A drone's leg ends in a short horizontal foot made of two mirrored halves that close round the leg, and this is one of them. From the point where the leg's and the foot's axes cross, at 72° to each other in the plane between the halves, the leg, which leans 26° from upright, is a 30 mm tube with a 1.5 mm wall that starts 22 mm up and has 5.5 mm cross holes at 42 and 76 mm, square to that plane; rubber end caps with a 29 mm bore, straight for 22 mm, begin 27 mm to either side along the foot. A hard landing puts about 770 N on the foot, in mud, stubble and fertiliser, and 20,000 of this half are needed a year.

Splitting the foot lengthwise turns two crossing hollows into one open shell, which a simple two-part mould can form in glass-filled nylon. It also lets the foot close round the tube.

The foot's barrel is 37 mm across with 3 mm walls. At each end it steps down to a 29 mm spigot for the rubber cap, so the cap's outside can lie flush. The socket wraps the leg up to 92 mm, also with a 3 mm wall.

The tube's end stands on a step inside. With the leg leaning 26°, about 690 N runs along it, and over the tube's 134 mm² end that is 5 MPa once the step has bedded in, even if the bolts carry nothing.

Two bolts go through both halves and the leg. Each half stops 0.2 mm short of the middle plane, so tightening grips the tube before the halves meet.

The model, in CadQuery:

```python
"""Foot half A. The two axes cross at the origin; z runs up the leg, so the foot lies tilted here."""

import math
import cadquery as cq


def sin(a):
    return math.sin(math.radians(a))


def cos(a):
    return math.cos(math.radians(a))


LEG_SPLAY = 26
LEG_D = 30
FOOT_D = 37
FOOT_BARREL = 27
FOOT_SOCKET = 92
FOOT_BOLTS = (42, 76)
LEG_RAKE = math.degrees(math.asin(sin(LEG_SPLAY) * sin(45)))  # of the foot against the leg's square
LEG_FROM = 22


def turned(points, plane):
    """Revolves a profile of (radius, z) about the y of plane."""
    return cq.Workplane(plane).polyline(points).close().revolve(360, (0, 0), (0, 1))


SLEEVE_D = 36
LEG_BAR = cq.Plane((0, 0, 0), (0, -1, 0), (-1, 0, 0))
FOOT_BAR = cq.Plane((0, 0, 0), (0, -1, 0), (-sin(LEG_RAKE), 0, cos(LEG_RAKE)))
FOOT_SPIGOT, FOOT_SPIGOT_END, FOOT_GAP = 29, 50, 0.2


def foot_room():
    r = FOOT_SPIGOT / 2 - 3
    leg = turned([(0, 0), (13, 0), (13, LEG_FROM - 0.4), (LEG_D / 2, LEG_FROM), (LEG_D / 2, 100), (0, 100)], LEG_BAR)
    bar = turned([(0, -60), (r, -60), (r, 3 - FOOT_BARREL), (FOOT_D / 2 - 3, 4 - FOOT_BARREL), (FOOT_D / 2 - 3, FOOT_BARREL - 4), (r, FOOT_BARREL - 3), (r, 60), (0, 60)], FOOT_BAR)
    return leg.union(bar)


half = [(FOOT_D / 2, FOOT_BARREL - 0.4), (FOOT_SPIGOT / 2, FOOT_BARREL), (FOOT_SPIGOT / 2, FOOT_SPIGOT_END - 1), (FOOT_SPIGOT / 2 - 3.5, FOOT_SPIGOT_END), (0, FOOT_SPIGOT_END)]
foot = (
    turned([(0, 0), (SLEEVE_D / 2, 0), (SLEEVE_D / 2, FOOT_SOCKET - 2), (LEG_D / 2 - 1, FOOT_SOCKET), (0, FOOT_SOCKET)], LEG_BAR)
    .union(turned([(r, -z) for r, z in reversed(half)] + half, FOOT_BAR))
    .cut(foot_room())
    .cut(cq.Workplane("XZ", origin=(0, FOOT_GAP, 0)).rect(300, 300).extrude(100))
    .cut(cq.Workplane("XZ").pushPoints([(0, z) for z in FOOT_BOLTS]).circle(5.5 / 2).extrude(-20))
)

result = foot
```
